A towed underwater cage has two parallel bottom rails of 50 mm round aluminium tube, 956 mm apart between axes. One member must tie them together level with their axes, square to both, and carry the floor net on its upper side. It is welded to the rails. Behind its centre line the rails stay straight for only 23 mm before they curve upward. The legs pull the rails apart, with up to 320 N at this member. It works in sea water down to 10 m; it must let the sea's pressure in when the cage is lowered, and drain by itself when it is lifted. Ten are needed a year.

The pull is small, so the joint and the water decide the shape. I use 42 × 3 mm tube in 6063-T6, which welds to the aluminium rails. Its half width of 21 mm stays on the straight 23 mm of rail. At 320 N the section through a drain hole, about 344 mm², sees 0.9 MPa.

The tube is sawn, and each end is notched to the rail's 50 mm diameter. Because the tube is narrower than the rail, the notch is only 11 mm deep and has no feather edges. The finished piece is 929 mm long over its ears.

Welding closes both ends, so two 8 mm holes in the underside, each 70 mm from a rail's axis, let water in and out. They lie clear of the welds. Some air stays trapped above them while the tube is level: at 10 m about half of its 0.93 litres, which lifts with only 5 N.

The model, in CadQuery:

```python
"""Floor tube. The origin lies on one rail's axis; Z runs along the tube to the other rail, and Y is up."""

import cadquery as cq

HOOP_D, TUBE_D, TUBE_WALL = 50, 42, 3
BASE_X = 478
DRAIN_D = 8
DRAIN_IN = 70
EAR = 10


def coped(length, start_d, end_d):
    """A tube between the axes of two others, which run along X; it is notched to each, and floods through two holes."""
    tube = (
        cq.Workplane("XY", origin=(0, 0, EAR))
        .circle(TUBE_D / 2)
        .circle(TUBE_D / 2 - TUBE_WALL)
        .extrude(length - 2 * EAR)
    )
    for z, d in ((0, start_d), (length, end_d)):
        notch = cq.Workplane("YZ", origin=(0, 0, z)).circle(d / 2).extrude(TUBE_D / 2 + 4, both=True)
        tube = tube.cut(notch)
    drains = (
        cq.Workplane("XZ")
        .pushPoints([(0, DRAIN_IN), (0, length - DRAIN_IN)])
        .circle(DRAIN_D / 2)
        .extrude(TUBE_D)
    )
    return tube.cut(drains)


result = coped(2 * BASE_X, HOOP_D, HOOP_D)
```
